This cover closes the lower ends of two 40 mm cylinders at 8 bar, 28 mm either side of the middle of a 106 × 54 mm housing and 23.5 mm behind its front, and carries an adjustable stop sleeve on each axis: M27 × 1.5, with a plain 23.9 mm nose that passes into the cylinder and must be sealed. Two G1/8 air fittings enter from below, and each must feed the 7 mm channel on its own side (41 mm out, 48 mm back, sealed by an O-ring sunk in the housing's face) as well as the opposite cylinder. A piston strikes one sleeve with up to 2.5 kN; the housing can be tapped M5 wherever the metal is free, and we need 200 a year.

The two air paths have to cross, so I drill two 5.2 mm ducts slanted at 14 degrees, 5.5 and 12 mm below the sealing face. That leaves 1.3 mm between them. The port holes are 10.5 mm deep and must end short of the lower duct, which brings the cover to 26 mm. Short 3.3 mm holes make the connections, and M6 × 0.75 plugs shut the ducts.

The same thickness gives each sleeve 13 mm of thread and, above it, a 24 mm bore with an O-ring groove. The ring lies in the cover, so no thread drags over it.

The braking force and the air under the other piston pull with about 2,500 + 1,239 = 3,740 N, or 620 N on average for each of six M5 screws. The strike lies to one side, so the back corner screw beside that sleeve takes the most, about 980 N, still far below the preload of some 6 kN in a tightened M5. One screw stands between the sleeves, where the ducts leave room. I mill the cover from 6061 flat bar, drill the ducts on an angle plate, and anodise it.

CAD program (FreeCAD, mm):

```python
"""Stop cover."""

import math

import FreeCAD as App
import Part
from FreeCAD import Vector

BOTH = (1, -1)
UP = Vector(0, 0, 1)
DOWN = Vector(0, 0, -1)
G18_D, G18_PITCH = 9.728, 0.907  # ISO 228 G1/8


def holes(at, way, d, depth, thread=0, tap=0, pointed=False):
    """Like holes: their mouths, the way into the piece, and their sizes."""
    tools = []
    for p in at:
        mouth = Vector(*p)
        tools.append(Part.makeCylinder(d / 2, depth, mouth, way))
        if thread:
            tools.append(Part.makeCylinder(thread / 2, tap, mouth, way))
        if pointed:  # the drill's 140 degree point lies open in another passage
            tools.append(Part.makeCone(d / 2, 0, d / 2 * math.tan(math.radians(20)), mouth + way * depth, way))
    return tools


def tapped(at, way, thread, tap, depth, pitch, pointed=False):
    """Tapped holes."""
    return holes(at, way, round(thread - pitch, 1), depth, thread, tap, pointed)


def polar(radius, angle):
    return radius * math.cos(math.radians(angle)), radius * math.sin(math.radians(angle))


def at_z(points, z):
    return [(x, y, z) for x, y in points]


BODY_W = 106
BODY_T = 54
FRONT_BEVEL, BACK_BEVEL = 3, 9
BODY_SIDE = [(BODY_W / 2 - FRONT_BEVEL, 0), (BODY_W / 2, FRONT_BEVEL), (BODY_W / 2, BODY_T - BACK_BEVEL), (BODY_W / 2 - BACK_BEVEL, BODY_T)]
BODY_SECTION = BODY_SIDE + [(-x, y) for x, y in reversed(BODY_SIDE)]
BORE_X = 28
BORE_Y = 23.5
BORES = [(s * BORE_X, BORE_Y) for s in BOTH]
SCREW_X, SCREW_FRONT, SCREW_BACK, SCREW_MID_X, SCREW_MID_BACK = 48, 4.5, 42.5, 5.5, 49
COVER_SCREWS = [(s * SCREW_X, y) for y in (SCREW_FRONT, SCREW_BACK) for s in BOTH] + [(SCREW_MID_X, SCREW_FRONT), (-SCREW_MID_X, SCREW_MID_BACK)]
STOP_COVER_SCREWS = COVER_SCREWS[:-1] + [(0, BORE_Y)]  # the last one stands between the stops
RING_SEAT = 1.15
COVER_GROOVE_D, COVER_GROOVE_W = 42, 2.4  # an O-ring's groove round each bore
LINK_D = 3.3  # holes from the covers' sealing faces and from the ports into the drilled ducts
RECESS_R = 5
RECESS_DEPTH = 5
STOP_COVER_T = 26
STOP_COVER_HOLES = holes(at_z(STOP_COVER_SCREWS, 0), DOWN, 5.5, STOP_COVER_T)
MIDDLE_RECESS = holes(at_z(STOP_COVER_SCREWS[-1:], -STOP_COVER_T), UP, 2 * RECESS_R, RECESS_DEPTH)
DUCT_ANGLE, DUCT_LEVELS, DUCT_LINK, DUCT_MOUTH, DUCT_SPAN, DUCT_SPOT = 14, (-5.5, -12), (39.5, 47.6), 6.8, 56, (7, 5)
PORT_X, PORT_Y, PORT_LINK = 9, 44, (10, 42)


def on_duct(side, run, z):
    """The point of a slanted duct that lies this far past its channel."""
    dx, dy = polar(run, DUCT_ANGLE)
    return side * (DUCT_LINK[0] - dx), DUCT_LINK[1] - dy, z


DUCT_WAYS = [Vector(*polar(1, 270 - s * (90 - DUCT_ANGLE)), 0) for s in BOTH]
STOP_DUCTS = [tapped([on_duct(s, -DUCT_MOUTH, z)], way, 6, 5.1, DUCT_MOUTH + DUCT_SPAN - 0.5, 0.75, pointed=True) for s, z, way in zip(BOTH, DUCT_LEVELS, DUCT_WAYS)]
DUCT_SPOTS = [holes([on_duct(s, -DUCT_MOUTH - DUCT_SPOT[1], z)], way, *DUCT_SPOT) for s, z, way in zip(BOTH, DUCT_LEVELS, DUCT_WAYS)]
STOP_LINKS = [holes([on_duct(s, run, 0) for run in (0, DUCT_SPAN)], DOWN, LINK_D, -z, pointed=True) for s, z in zip(BOTH, DUCT_LEVELS)]
PORT_TAPS = tapped([(s * PORT_X, PORT_Y, -STOP_COVER_T) for s in BOTH], UP, G18_D, 8.5, 10.5, G18_PITCH)  # drive ports G1/8
PORT_LINKS = [holes([(s * PORT_LINK[0], PORT_LINK[1], -STOP_COVER_T)], UP, LINK_D, STOP_COVER_T + z, pointed=True) for s, z in zip(BOTH, DUCT_LEVELS)]
STOP_THREAD = 27
STOP_PITCH = 1.5
STOP_BORE_D = 24
STOP_TAPS = tapped(at_z(BORES, -STOP_COVER_T), UP, STOP_THREAD, 13, 15.5, STOP_PITCH)
STOP_BORES = holes(at_z(BORES, -STOP_COVER_T), UP, STOP_BORE_D, STOP_COVER_T)
STOP_GROOVE = (-6, 2, 26.3)  # grooves: start, width, diameter at the floor; this one lies in the cover, so that its ring passes no thread


def drill(shape, *tables):
    """Cuts tables of holes into the part."""
    for tools in tables:
        for tool in tools:
            shape = shape.cut(tool)
    return shape


def outline(points):
    """A closed face through these corners."""
    corners = [Vector(x, y, 0) for x, y in points]
    return Part.Face(Part.makePolygon(corners + corners[:1]))


def cover_grooves(depth):
    """The O-ring grooves in a cover's sealing face."""
    grooves = []
    for x, y in BORES:
        floor = Vector(x, y, -depth)
        outer = Part.makeCylinder((COVER_GROOVE_D + COVER_GROOVE_W) / 2, depth, floor)
        inner = Part.makeCylinder((COVER_GROOVE_D - COVER_GROOVE_W) / 2, depth, floor)
        grooves.append(outer.cut(inner))
    return grooves


def screw_recesses(screws, z):
    """The covers' screw recesses: open to the near edge, and at the corners to both."""
    recesses = []
    for x, y in screws:
        out_x = 0 if abs(x) < SCREW_X else 12 * x / SCREW_X
        out_y = 16 if y > BORE_Y else -10
        if out_x:
            corner = Vector(min(x, x + out_x) - RECESS_R, min(y, y + out_y) - RECESS_R, z)
            box = Part.makeBox(abs(out_x) + 2 * RECESS_R, abs(out_y) + 2 * RECESS_R, RECESS_DEPTH, corner)
            upright = [e for e in box.Edges if e.BoundBox.ZLength > RECESS_DEPTH / 2]
            recesses.append(box.makeFillet(RECESS_R, upright))
        else:
            right, left = Vector(x + RECESS_R, y, z), Vector(x - RECESS_R, y, z)
            out = Vector(0, out_y, 0)
            arc = Part.Arc(right, Vector(x, y + RECESS_R, z), left).toShape()
            sides = Part.makePolygon([left, left + out, right + out, right])
            recesses.append(Part.Face(Part.Wire([arc] + sides.Edges)).extrude(Vector(0, 0, RECESS_DEPTH)))
    return recesses


start, width, floor_d = STOP_GROOVE
part = outline(BODY_SECTION).extrude(Vector(0, 0, -STOP_COVER_T))
part = drill(part, screw_recesses(STOP_COVER_SCREWS[:-1], -STOP_COVER_T), cover_grooves(RING_SEAT))
part = drill(part, STOP_COVER_HOLES, MIDDLE_RECESS, STOP_BORES, STOP_TAPS, holes(at_z(BORES, start), UP, floor_d, width))
part = drill(part, PORT_TAPS, *DUCT_SPOTS, *STOP_DUCTS, *STOP_LINKS, *PORT_LINKS)

result = part.removeSplitter()
Part.show(result)
```
